- Joins a robot's elbow joint to its forearm roll drive. Datum: elbow axis at mid-width; forward −x, y across, z up.
- Turns between faces 132 mm apart, 58° down to 162° up.
- Near side: reducer output at y −47, 76 mm across, twelve M5 on 50, tightened from the far side, and a 3 mm dowel on the same circle at x +25. A 90 × 110 × 10 seal runs on its body.
- Far side: a 60 mm journal reaches in to y +47, carrying a 60 × 78 × 10 bearing and a 60 × 80 × 7 seal.
- Roll drive: 121 mm across, seats at x −88, centred at z 50; six M4 and two 5 mm dowels on 104. Its 40 mm square motor reaches back to x +11, at z 18.5; its plugs need hand access.
- A 12 mm stop pin, at z −52.5 with the forearm level, reaches y +44, meeting 11.5 × 20 × 29 buffers at 8 kN.
- Valve bracket: four M4 at x −79 and −35, y ±22.5, z 112.
- Setting gauge: its pins find two 3 mm holes that face the rear, at z 0 with the forearm level: the upper arm's at y −74, this part's at y −59.
- Peak torque 204 N m. Hosed down; 300 yearly.

Two hollow bodies cross here: a hub on the elbow axis and a tube on the roll axis, 50 mm higher. Sand casting in A356 makes them in one piece, with a 5 mm tube wall, and only the seats, flat faces, openings, stop groove and holes are machined.

The hub is 128 mm wide, 2 mm clear of each face. An 8 mm web bolts to the reducer. The M5 heads on their 50 mm circle span 58.5 mm, so they pass through the 60 mm bearing before the journal goes in. A cone as thick as the web joins it to the hub's wall and feeds it with metal as it freezes.

The stop groove is milled 15 mm wide and 22 deep, which gives the pin 1.5 mm at each side and 2 mm at its end.

In front, a 13 mm bulkhead takes the roll drive's screws, and its opening is shaped to pass the motor with its plugs. The back is cut off at 38°, leaving a large opening onto the plugs under one flat-seated cover. The core of this opening stops 9 mm under the face, which leaves 4 mm of metal beside the stop groove; at 12 mm it would leave only 1 mm, and a slightly shifted core would let water in. Two cast saddles carry the valve, with extra metal behind their threads.

The model, in build123d:

```python
"""Elbow housing."""

import math
from functools import cache
from typing import NamedTuple
from build123d import *

J2_X, J2_Z = -97, 356  # the shoulder's axis on the robot; it shapes nothing in this part
OFFSET = 50
LIMITS = {"J1": (-165, 165), "J2": (-133, 62), "J3": (-58, 162), "J4": (-170, 170), "J5": (-115, 115), "J6": (-360, 360)}
DRAFT = 1
STOCK = 2
LEAD_IN = 0.5
EDGE_BREAK = 0.3  # the mill breaks the cut edges of the links that a hand meets, and small pieces are tumbled; neither is drawn
RING_GRIP = 0.03
PIN_GRIP = 0.02
LARGE_DOWEL = (5, 12)
SMALL_DOWEL = (3, 10)
ZERO_MARK = (3, 2)  # two holes, one on each link, stand in line at an axis' zero and take the pins of the setting gauge
PITCH = {3: 0.5, 4: 0.7, 5: 0.8, 6: 1, 8: 1.25}
CLEAR = {3: 3.4, 4: 4.5, 5: 5.5, 6: 6.6, 8: 9}
STOP_R, STOP_MARGIN = {"J1": 106, "J2": 80.5, "J3": 52.5}, 0.5
STOP_PINS = {"J1": (14, 55), "J2": (16, 60), "J3": (12, 50)}
STOP_BUFFERS = {"J1": (14, 10, 12), "J2": (15, 28, 36), "J3": (11.5, 20, 29)}
STOP_GROOVES = {"J2": (19, 31), "J3": (15, 22)}
GROOVE_CORNER = 3.2
GROOVE_BACK = 5
BARREL_HALF = 61
HUB_R, HUB_HALF, LIP, HUB_BLEND = 67, 64, (-69, -33), 4
TUBE_R, TUBE_WALL, TUBE_FRONT, BULKHEAD = 60.5, 5, -88, 13
BACK_AT = 73
BACK_SLOPE = 38
BACK_TAIL = 14
SADDLES, SADDLE = (-79, -35), (54, 9, 112)  # pads for a valve: length, width, top
J3_OUT, J3_WEB, J3_SEAL, J3_BEARING, J3_FAR_SEAL = 47, 8, (90, 110, 10), (60, 78, 10), (60, 80, 7)
J3_WEB_R = 42  # from here a cone as thick as the web runs out to the hub's wall, and feeds the web as it freezes
RING_PCD = 104
MOUTH_BORE = 88
MOUTH_R = 56


def polar(r, angle):
    return r * math.cos(math.radians(angle)), r * math.sin(math.radians(angle))


def ring(pcd, count, start=0):
    return [polar(pcd / 2, start + 360 * k / count) for k in range(count)]


def both(*spots):
    return [(x, side * y) for x, y in spots for side in ((1, -1) if y else (1,))]


def top(z):
    return Plane((0, 0, z), (1, 0, 0), (0, 0, 1))


def under(z):
    return Plane((0, 0, z), (1, 0, 0), (0, 0, -1))


def side(y, x=0, z=0, along=(1, 0, 0), out=None):
    """A face across a pitch axis; it looks away from the middle of the arm unless out says otherwise."""
    return Plane((x, y, z), along, (0, out or math.copysign(1, y), 0))


def end(x, z=0, out=-1):
    """A face across a roll axis; its own x points down."""
    return Plane((x, 0, z), (0, 0, -1), (out, 0, 0))


def slope(x, z, distance, angle):
    """A face that falls toward the rear at that angle, at a distance from the axis through x, z; its own x points downhill."""
    nz, nx = polar(1, angle)
    return Plane((x + nx * distance, 0, z + nz * distance), (nz, 0, -nx), (nx, 0, nz))


class Holes(NamedTuple):
    """Like holes in one face. kind: drill, tap or ream; blind ones end in the drill's point; sink: a counterbore's diameter and depth; fine: a fine pitch; mouth: a countersink's diameter."""
    at: Plane
    spots: list
    d: float
    depth: float
    kind: str = "drill"
    blind: bool = False
    sink: tuple = None
    fine: float = 0
    mouth: float = 0

    @property
    def pitch(self):
        return self.fine or PITCH.get(self.d, 0)

    @property
    def drill(self):
        return {"drill": self.d, "tap": round(self.d - self.pitch + 0.01, 1), "ream": round(self.d - (0.2 if self.d < 13 else 0.5), 1)}[self.kind]

    @property
    def drilled(self):
        return self.depth + self.blind * {"drill": 0, "tap": 3 * self.pitch, "ream": 1}[self.kind]


class Seat(NamedTuple):
    """A stepped bore: (diameter, depth, is it a fit) from the mouth inward. Fits have a lead-in."""
    at: Plane
    steps: list


def taps(at, spots, d, depth, blind=False):
    return Holes(at, spots, d, depth, "tap", blind)


def zero_mark(point, outward, broken=False):
    return Holes(Plane(point, z_dir=outward).offset(LEAD_IN), [(0, 0)], ZERO_MARK[0], ZERO_MARK[1] + LEAD_IN, blind=True, mouth=broken * (ZERO_MARK[0] + 2 * (LEAD_IN + EDGE_BREAK)))


def turned(points, at=Plane.XY):
    """The body of revolution of (radius, height) corners about the plane's normal; a third number rounds or, if negative, chamfers that corner."""
    with BuildPart() as body:
        with BuildSketch(Plane.XZ):
            add(outline(points))
        revolve(axis=Axis.Z)
    return at.location * body.part


def outline(points):
    with BuildSketch() as shape:
        make_face(Wire.make_polygon([p[:2] for p in points]).edges())
        for x, y, size in (p for p in points if len(p) > 2):
            corner = shape.vertices().sort_by_distance((x, y, 0))[0]
            fillet(corner, size) if size > 0 else chamfer(corner, -size)
    return shape.sketch


def oblong(length, width, corner, x=0):
    with BuildSketch() as shape:
        with Locations((x, 0)):
            RectangleRounded(length, width, corner)
    return shape.sketch


def sector(inner, outer, start, stop):
    with BuildSketch() as shape:
        with BuildLine():
            for r in (inner, outer):
                CenterArc((0, 0), r, start, stop - start)
            for angle in (start, stop):
                Line(polar(inner, angle), polar(outer, angle))
        make_face()
    return shape.sketch


def prism(shape, at, amount, taper=0, two_ways=False):
    with BuildPart() as body:
        with BuildSketch(at):
            add(shape)
        extrude(amount=amount, taper=taper, both=two_ways)
    return body.part


def rod(at, d, low, high):
    return Solid.make_cylinder(d / 2, high - low, at.offset(low))


def cut(*bodies):
    add(list(bodies), mode=Mode.SUBTRACT)


def face_off(at, size=800):
    """Machines away all that stands above the plane."""
    cut(rod(at, size, 0, 40))


def bore(*seats):
    for seat in seats:
        points, above = [(0, 2 * STOCK)], 0
        for d, depth, fit in seat.steps:
            rise = 0 if above else 2 * STOCK
            points += [(d / 2 + LEAD_IN, rise)] * bool(fit and rise)
            points += [(d / 2 + LEAD_IN, -above), (d / 2, -above - LEAD_IN)] if fit else [(d / 2, rise - above)]
            points, above = points + [(d / 2, -depth)], depth
        cut(turned(points + [(0, -above)], seat.at))


def cored(seat):
    """What the core leaves of a seat: stock on every wall and shoulder."""
    points, above = [(0, 2 * STOCK)], -2 * STOCK
    for k, (d, depth, _) in enumerate(seat.steps):
        floor = depth - STOCK if k < len(seat.steps) - 1 else depth + 1
        points, above = points + [(d / 2 - STOCK, -above), (d / 2 - STOCK, -floor)], floor
    return turned(points + [(0, -above)], seat.at)


def drill(*groups):
    for g in groups:
        mouth = [(g.mouth / 2, 0), (g.d / 2, (g.d - g.mouth) / 2)] if g.mouth else [(g.d / 2, 0)]
        points = [(0, 0)] + ([(g.sink[0] / 2, 0), (g.sink[0] / 2, -g.sink[1]), (g.d / 2, -g.sink[1])] if g.sink else mouth) + [(g.d / 2, -g.depth)]
        if g.blind and g.kind != "drill":
            points += [(g.drill / 2, -g.depth), (g.drill / 2, -g.drilled)]
        tool = turned(points + [(0, -g.drilled - 0.3 * g.drill * g.blind)])
        cut(*[g.at.location * Pos(x, y) * tool for x, y in g.spots])


class Reducer(NamedTuple):
    """A closed reducer on its own output bearing; the output face lies on z = 0 and looks up. dowel: it is ordered with a locating hole for that pin."""
    name: str
    ratio: int
    od: float
    flange: float
    pcd: float
    count: int
    screw: int
    body: float
    front: float
    back: float
    out_d: float
    out_spots: list
    out_screw: int
    out_depth: float
    bore: float
    shaft: float
    in_d: float
    in_l: float
    grams: float
    in_pcd: float = 0
    in_screw: int = 0
    dowel: tuple = None
    dowel_angle: float = 0
    set_screw: float = 5

    @property
    def seat(self):
        return self.front + self.flange

    @property
    def length(self):
        return self.seat + self.back + self.in_l

    @property
    def spots(self):
        return ring(self.pcd, self.count, 180 / self.count)

    @property
    def out_taps(self):
        return taps(top(0), self.out_spots, self.out_screw, self.out_depth)

    def dowel_hole(self, at, through=None, hand=1, grip=PIN_GRIP):
        """The reamed hole for the output's dowel, in a face that lies on the output."""
        spot = polar(math.hypot(*self.out_spots[0]), hand * self.dowel_angle)
        return Holes(at, [spot], self.dowel[0] - grip, through or self.dowel[1] / 2, "ream", not through)

    @property
    def in_taps(self):
        return taps(under(-self.length), ring(self.in_pcd, 6), self.in_screw, 5.4)


J3_GEAR = Reducer("strain wave reducer size 25, hat type, high-torque series, 100 to 1, 87 N m", 100, 110, 12, 102, 12, 4, 90, 29, 3.5, 76, ring(50, 12, 15), 5, 8, 29, 35, 42, 6, 1800, 35.5, 3, SMALL_DOWEL)
J3_DEEP = J3_FAR_SEAL[2] + J3_BEARING[2]
J3_HUB_SEAT = Seat(side(-HUB_HALF), [(J3_SEAL[1], J3_SEAL[2], True), (J3_GEAR.body + 3, HUB_HALF - J3_OUT - 3, False), (J3_GEAR.out_d, HUB_HALF - J3_OUT, True), (40, HUB_HALF - J3_OUT + J3_WEB + STOCK, False)])
J3_HUB_HOLES = Holes(side(-J3_OUT), J3_GEAR.out_spots, CLEAR[J3_GEAR.out_screw], J3_WEB)
J3_DOWEL = J3_GEAR.dowel_hole(J3_HUB_HOLES.at, J3_WEB)
J3_BOSS = STOP_GROOVES["J3"][1] + GROOVE_BACK
J3_BEARING_SEAT = Seat(side(HUB_HALF), [(J3_FAR_SEAL[1], J3_FAR_SEAL[2], True), (J3_BEARING[1] - RING_GRIP, J3_DEEP, True), (J3_BEARING[1] - 6, J3_BOSS + 1, False)])
J3_HEAD_SEAT = Seat(side(J3_WEB - J3_OUT + STOCK, out=1), [(60, STOCK, False)])
ROLL_FACE = end(TUBE_FRONT, OFFSET)  # the roll drive (J4) lies flat on it, on two dowels and six evenly spaced screws that come through the drive from its front
ROLL_TAPS = taps(ROLL_FACE, ring(RING_PCD, 6, 30), 4, BULKHEAD + 2)
ROLL_DOWELS = Holes(ROLL_FACE, both(polar(RING_PCD / 2, 120)), LARGE_DOWEL[0] - PIN_GRIP, LARGE_DOWEL[1] / 2, "ream", True)
BACK_FACE = slope(0, 0, BACK_AT, BACK_SLOPE).shift_origin(((BACK_AT - OFFSET * math.cos(math.radians(BACK_SLOPE))) / math.sin(math.radians(BACK_SLOPE)), 0, OFFSET))
BACK_SPOTS = both((-87, 0), (-45, 44), (3, 48))
BACK_TAPS = taps(BACK_FACE, BACK_SPOTS, 4, 7.5, True)
SADDLE_TAPS = taps(top(SADDLE[2]), both(*[(x, SADDLE[0] / 2 - SADDLE[1] / 2) for x in SADDLES]), 4, 5, True)
ELBOW_MARKS = [zero_mark((HUB_R - 1, 5 - HUB_HALF, 0), (1, 0, 0))]
STOP_FACE = {"J2": side(-BARREL_HALF, J2_X, J2_Z, (-1, 0, 0)), "J3": side(HUB_HALF, 0, 0, (0, 0, -1))}


def stop_ends(joint, beyond):
    """The angles, in the face that holds the groove, that lie so far past the pin's middle at the two ends of its travel."""
    past = STOP_MARGIN + math.degrees(math.asin(beyond / STOP_R[joint]))
    return -LIMITS[joint][1] - past, -LIMITS[joint][0] + past


def buffer_places(joint):
    """Each buffer lies on a chord of the groove, clear of both its walls; its own y points to its foot."""
    r, length = STOP_R[joint], STOP_BUFFERS[joint][2]
    return [Rot(0, 0, angle) * Pos(r - length**2 / (16 * r), 0) * Rot(0, 0, turn) for angle, turn in zip(stop_ends(joint, (STOP_PINS[joint][0] + length) / 2), (180, 0))]


def stop_groove(joint, by=0):
    """The pin's path, less a margin; it ends square behind each buffer."""
    r, half, length = STOP_R[joint], STOP_GROOVES[joint][0] / 2 - by, STOP_BUFFERS[joint][2]
    with BuildSketch() as shape:
        add(sector(r - half, r + half, *stop_ends(joint, STOP_PINS[joint][0] / 2 + length + 4)))
        with Locations(*[at * Pos(0, length / 2 - by) for at in buffer_places(joint)]):
            Rectangle(r, 20, align=(Align.CENTER, Align.MIN), mode=Mode.SUBTRACT)
        if by < GROOVE_CORNER:
            fillet(shape.vertices(), GROOVE_CORNER - by)
    return shape.sketch


def groove(joint, stock=0):
    """The groove as it is milled, or as it is cored."""
    depth = STOP_GROOVES[joint][1]
    return prism(stop_groove(joint, stock), STOP_FACE[joint].offset(stock - depth), depth + stock)


def back_outline(by):
    """The land on the elbow's sloping back, less a margin."""
    a, b, tail = TUBE_R / math.sin(math.radians(BACK_SLOPE)) - by, TUBE_R - by, BACK_TAIL - by
    with BuildSketch() as shape:
        with BuildLine():
            Spline([(-a * math.sin(t), b * math.cos(t)) for t in (k * math.pi / 8 for k in range(9))], tangents=[(-1, 0), (1, 0)])
            if tail > 0:
                ThreePointArc((0, -b), (tail * 0.707, -b + tail * 0.293), (tail, tail - b))
                Line((tail, tail - b), (tail, b - tail))
                ThreePointArc((tail, b - tail), (tail * 0.707, b - tail * 0.293), (0, b))
            else:
                Line((0, -b), (0, b))
        make_face()
    return shape.sketch


def elbow_envelope(back, rear, front):
    """The side view of the J4 tube: cut off by the sloping back."""
    high, low = [BACK_FACE.from_local_coords((u, 0, back)) for u in (-125, rear)]
    return outline([(front, -30), (30, -30), (low.X, low.Z), (high.X, high.Z), (front, high.Z)])


def tee(r, start, stop, stem, corner):
    """A bar across a disc of that radius, and a stem from it to the disc's edge: the J4 motor with its plugs."""
    half = [(start, 70), (stop, 70), (stop, stem), (70, stem)]
    with BuildSketch() as shape:
        Circle(r)
        add(outline(half + [(x, -y) for x, y in half[::-1]]), mode=Mode.INTERSECT)
        fillet([v for v in shape.vertices() if abs(math.hypot(v.X, v.Y) - r) < 0.01 and abs(v.Y) > 1], corner)
    return shape.sketch


def mouth(by):
    """The opening in the elbow's bulkhead: the J4 motor and its plate pass through its lower part."""
    with BuildSketch() as shape:
        add(tee(MOUTH_R - by, 9 + by, 41 - by, 21.8 - by, 5.5 - by))
        Circle(MOUTH_BORE / 2 - by)
    return shape.sketch


@cache
def elbow_outside():
    under_lip = math.degrees(math.atan2(LIP[1], LIP[0]) + math.acos(HUB_R / math.hypot(*LIP)))
    with BuildSketch() as hub:
        with BuildLine():
            ThreePointArc(polar(HUB_R, under_lip), (HUB_R, 0), polar(HUB_R, 170))
            Polyline(polar(HUB_R, 170), LIP, polar(HUB_R, under_lip))
        make_face()
        fillet(hub.vertices().sort_by_distance((*LIP, 0))[0], 3)
    with BuildPart() as tube:
        add(rod(end(0, OFFSET, 1), 2 * TUBE_R, -100, 100))
        add(prism(elbow_envelope(STOCK + 1, BACK_TAIL + 1, TUBE_FRONT - STOCK - 1), Plane.XZ, 70, DRAFT, True), mode=Mode.INTERSECT)
    with BuildPart() as body:
        add(prism(hub.sketch, Plane.XZ, HUB_HALF + STOCK, DRAFT, True))
        add(tube.part)
        on_tube = [e for e in body.edges() if abs(math.hypot((e @ 0.5).Y, (e @ 0.5).Z - OFFSET) - TUBE_R) < 0.01 and e.geom_type not in (GeomType.CIRCLE, GeomType.LINE)]
        fillet([e for e in on_tube if SADDLES[0] - 1 < (e @ 0.5).X < 0 and (e @ 0.5).Z < HUB_R - 1], HUB_BLEND)
        for x in SADDLES:
            with BuildSketch(top(SADDLE[2] + STOCK)):
                with Locations((x, 0)):
                    add(outline([(SADDLE[1] / 2 + 0.5, 0), (SADDLE[1] / 2, SADDLE[0] / 2, 4), (-SADDLE[1] / 2, SADDLE[0] / 2, 4), (-SADDLE[1] / 2 - 0.5, 0), (-SADDLE[1] / 2, -SADDLE[0] / 2, 4), (SADDLE[1] / 2, -SADDLE[0] / 2, 4)]))
            extrude(amount=-22)
    return body.part


@cache
def elbow_core():
    web = J3_OUT - J3_WEB - STOCK - HUB_HALF
    with BuildPart() as room:
        add(rod(end(0, OFFSET, 1), 2 * (TUBE_R - TUBE_WALL), -100, 100))
        add(prism(elbow_envelope(-8, BACK_TAIL - 6, TUBE_FRONT + BULKHEAD), Plane.XZ, 70, 0, True), mode=Mode.INTERSECT)
        add(rod(Plane.XZ, 2 * (HUB_R - 7), J3_BOSS - HUB_HALF, HUB_HALF - J3_SEAL[2] - 5))
        cut(rod(J3_BEARING_SEAT.at, 2 * HUB_R + 1, -J3_BOSS, 0))
        cut(turned([(0, 0), (HUB_R - 1, 0), (HUB_R - 1, -J3_SEAL[2] - 5), (J3_WEB_R, web), (0, web)], J3_HUB_SEAT.at))
        for x in SADDLES:  # metal behind the saddles' threads
            cut(prism(oblong(SADDLE[1] + 1, 90, 2, x), top(SADDLE[2] - 12), 12))
    with BuildPart() as core:
        add(room.part)
        add([cored(s) for s in (J3_HUB_SEAT, J3_BEARING_SEAT)])
        add(groove("J3", STOCK))
        add(prism(mouth(STOCK), end(TUBE_FRONT + BULKHEAD + 1, OFFSET), BULKHEAD + 5))
        add(prism(back_outline(18), BACK_FACE.offset(-9), 9 + 2 * STOCK))  # just into the room, and 4 mm clear of the stop groove
    return core.part


with BuildPart() as elbow:
    add(elbow_outside())
    cut(elbow_core())
    for at in (side(-HUB_HALF), side(HUB_HALF), ROLL_FACE, top(SADDLE[2])):
        face_off(at)
    cut(prism(oblong(130, 140, 10, -39), BACK_FACE, 10))
    bore(J3_HUB_SEAT, J3_BEARING_SEAT, J3_HEAD_SEAT)
    cut(prism(mouth(0), end(TUBE_FRONT + BULKHEAD + 1, OFFSET), BULKHEAD + 2), groove("J3"))
    drill(J3_HUB_HOLES, J3_DOWEL, ROLL_TAPS, ROLL_DOWELS, BACK_TAPS, SADDLE_TAPS, *ELBOW_MARKS)

result = elbow.part
```
